A robot's mast has a thin lower tube and a thicker upper tube on each side, standing parallel and overlapping by 120 mm. This part is one half of the joint between them; a matching half closes from the opposite side. Measured from the mast's axis, the 25 mm square tube is centred at y 34 and the 20 mm square tube at y 58. Both have 4.2 mm holes from front to back, 42 mm above and below the middle of the overlap, at y 34 and y 60. A sliding column with a 30 mm wide foot passes along the mast's axis. When the mast hits a desk the joint must pass 6 N m of fore-and-aft bending, besides 50 N along the tubes when the robot is lifted by its head. The robot works in classrooms. Fifteen are needed yearly.

The joint has to grip two tubes of different size without slack. I use a half shell of sintered PA12 with two channels, printed with the channels down.

Front to back the channels fit the tubes exactly, and each half stops 0.5 mm short of the middle. The 1 mm gap lets the M4 bolts pull the nylon onto the tubes and be tightened again later. Sideways there is 0.25 mm of play on each side.

The bending becomes a pair of forces at the bolts: 6,000 / 84 = 71 N. Bolts at 550 N keep the joint closed, and their flanged heads press on the nylon with about 10 MPa. A disc spring under each nut, flattened by 0.3 mm, gives this pull; when the nylon has crept by 0.1 mm, about 400 N are left.

The wall is 2.8 mm at front and back. The inner side ends 18.7 mm from the axis, which leaves the column's foot 3.7 mm. The half is the same either way up, so one piece serves on both legs.

The part in CadQuery (millimetres):

```python
"""Leg clamp."""

import cadquery as cq

SIDES = (1, -1)  # above and below the middle
THIN = 20
THICK = 25
SOCKET_PLAY = 0.5
LOWER_Y, UPPER_Y = 58, 34
LOWER_BOLT_Y = LOWER_Y + 2  # in line with the thin tube's bolts further down, which leave room for a cable on their inner side
CLAMP_L = 120
CLAMP_WALL = 2.8
CLAMP_GAP = 1
CLAMP_BOLT = 42
CLEAR = {2.2: 2.6, 2.9: 3.2, 3: 3.4, 4: 4.5, 5: 5.5, 6: 6.6}


def bolt_holes(places, half):
    """Holes for the mast's bolts through a piece whose faces lie half away."""
    return cq.Workplane("YZ").pushPoints(places).circle(CLEAR[4] / 2).extrude(half, both=True)


# One half
clamp = cq.Workplane("XY").box(THIN + 2 * CLAMP_WALL, LOWER_Y - UPPER_Y, CLAMP_L).translate((0, (UPPER_Y + LOWER_Y) / 2, 0))
for y, size in ((UPPER_Y, THICK), (LOWER_Y, THIN)):
    clamp = clamp.union(
        cq.Workplane("XY")
        .box(size + 2 * CLAMP_WALL, size + 2 * CLAMP_WALL, CLAMP_L)
        .edges("|Z")
        .fillet(5)
        .translate((0, y, 0))
    )
clamp = clamp.faces("<Z or >Z").edges().chamfer(1)
for y, bolt_y, size in ((UPPER_Y, UPPER_Y, THICK), (LOWER_Y, LOWER_BOLT_Y, THIN)):
    clamp = clamp.cut(cq.Workplane("XY").box(size, size + SOCKET_PLAY, CLAMP_L).translate((0, y, 0)))
    clamp = clamp.cut(bolt_holes([(bolt_y, s * CLAMP_BOLT) for s in SIDES], THICK))
clamp = clamp.intersect(
    cq.Workplane("XY", origin=(CLAMP_GAP / 2, 0, 0)).box(2 * THICK, 200, 2 * CLAMP_L, centered=(False, True, True))
)

result = clamp
```
